The folding wing of a floor scraper needs a bearing body at its pivot. Heights are from the floor.

A fixed 20 mm pin stands between a foot, whose top is at 28 mm, and a plate, whose underside is at 92 mm. Two flanged polymer bushes run on it, one from each end: 20 mm bore, 23 mm outside, 20 mm long, with flanges 1.5 mm thick and 30 mm across. The wing needs 0.5 mm of play at each end. Its 10 mm cap plate, 76 to 86 mm high, and its 4 mm web, below that, join your part.

A fixed stop pin, 16 mm thick, stands 32 mm from the pivot's axis. The wing swings 45 degrees. A blow on its tip loads the pivot with 4.9 kN at the cap's height. Slurry all round. Make 800 a year.

The height follows from the gap: 64 mm less two flanges and two plays leaves a sleeve 60 mm long, from 30 to 90 mm.

An outside diameter of 35 mm gives a 6 mm wall round the bushes, enough to weld cap and web to, and stays 6.5 mm clear of the stop pin. It also backs the whole of each bush's 30 mm flange.

The cap lies level with the upper bush, so that bush takes nearly all of a blow: 4,900 N / (20 x 20 mm²) = 12 MPa.

It is turned from stainless 304 bar, which stands the slurry and welds to the wing. Welding pulls a thin sleeve out of round, so the bore is left small at first. It is drilled out and reamed to 23 mm in the welded wing, in line for both bushes. Chamfers of 0.5 mm lead them in.

The model, in build123d:

```python
"""Wing boss. Its lower end lies on z = 0, which is 30 mm above the floor."""

from build123d import *

TOP_Z = 92
BLADE_LOW = 20
FOOT_T = 8
SKID_T = BLADE_LOW
FOOT_TOP = SKID_T + FOOT_T
BOSS_D = 35
BUSH_D = 23
BUSH_FLANGE = 1.5
END_PLAY = 0.5
BOSS_H = TOP_Z - FOOT_TOP - 2 * (BUSH_FLANGE + END_PLAY)


def outline(points, plane=Plane.XY, corner=fillet):
    """A face through (x, y) or (x, y, corner size)."""
    with BuildSketch(mode=Mode.PRIVATE) as sketch:
        with BuildLine():
            Polyline(*[p[:2] for p in points], close=True)
        make_face()
        for p in points:
            if len(p) > 2:
                corner(sketch.vertices().sort_by_distance((p[0], p[1], 0))[0], p[2])
    face = sketch.sketch.face()
    return (face if face.normal_at().Z > 0 else -face).moved(plane.location)


def section(profile):
    """The half section of a round piece through (radius, z) or (radius, z, chamfer)."""
    return outline(profile, Plane.XZ, chamfer)


BOSS = [(BUSH_D / 2, 0, 0.5), (BOSS_D / 2, 0, 0.5), (BOSS_D / 2, BOSS_H, 0.5), (BUSH_D / 2, BOSS_H, 0.5)]

with BuildPart() as p:
    revolve(section(BOSS), Axis.Z)

result = p.part
```
